- Leads air smoothly from above a flat plate down into a radial blower wheel, with little leaking back. 400 a year, room air.
- Datum: wheel axis, with z 0 at the plate's underside.
- The plate has a 94 mm hole round the axis, and eight holes for 2 mm rivets on a 120 mm circle, the first at 22.5°.
- The wheel's top disc is 120 mm across with an 85 mm opening. It lies from z -7.2 to -8.0 and turns.
- The wheel's hub, 52 mm across, rises inside the opening to z -2.5.
- The part must never touch the wheel.

Air that turns over a sharp edge breaks away and narrows the stream, so the entry has to be round. A ring with a curved neck is a body of revolution, and spinning makes it over a simple chuck. A drawing die would not pay at 400 a year. Aluminium 5052-H32 of 0.91 mm forms easily and is stiff enough once flanged.

The neck is 80 mm inside and 81.8 outside. That leaves 1.6 mm all round in the wheel's 85 mm opening, enough for play in wheel and rivets. It is 8 mm deep, so its end is level with the underside of the wheel's top disc and leaking air has to turn to get back.

On the air side the bend has a radius of 5.9 mm. The curve begins at a diameter of 91.8, inside the plate's 94 mm hole, so the plate's edge doesn't cover it. The 130 mm flange lies under the plate and leaves 4 mm of metal outside the 2.1 mm rivet holes.

CAD program (OpenSCAD, mm):

```openscad
// Inlet ring. The blower's bell mouth; its flange lies under the plate at z = 0.

$fn = 256;

THROAT_D = 80;
RING_D = 130;
RING_T = 0.91;
RING_H = 8;
RING_R = 5;  // inner bend radius
RIVET_HOLE = 2.1;
RIVET_R = 60;
RIVET_COUNT = 8;
RIVET_START = 22.5;

BEND_STEPS = 24;
eps = 0.1;

function arc(centre, r, from, to) = [
    for (i = [0 : BEND_STEPS])
        let (a = from + (to - from) * i / BEND_STEPS)
            centre + r * [cos(a), sin(a)]
];

// The section of the bent strip, from the throat out to the flange.
module section() {
    outer_r = RING_R + RING_T;
    bend = [THROAT_D / 2 + outer_r, -outer_r];

    polygon(concat(
        [[THROAT_D / 2, -RING_H]],
        arc(bend, outer_r, 180, 90),
        [[RING_D / 2, 0], [RING_D / 2, -RING_T]],
        arc(bend, RING_R, 90, 180),
        [[THROAT_D / 2 + RING_T, -RING_H]]
    ));
}

difference() {
    rotate_extrude() section();

    for (i = [0 : RIVET_COUNT - 1])
        rotate([0, 0, RIVET_START + i * 360 / RIVET_COUNT])
            translate([RIVET_R, 0, -RING_H - eps])
                cylinder(d = RIVET_HOLE, h = RING_H + 2 * eps, $fn = 96);
}
```
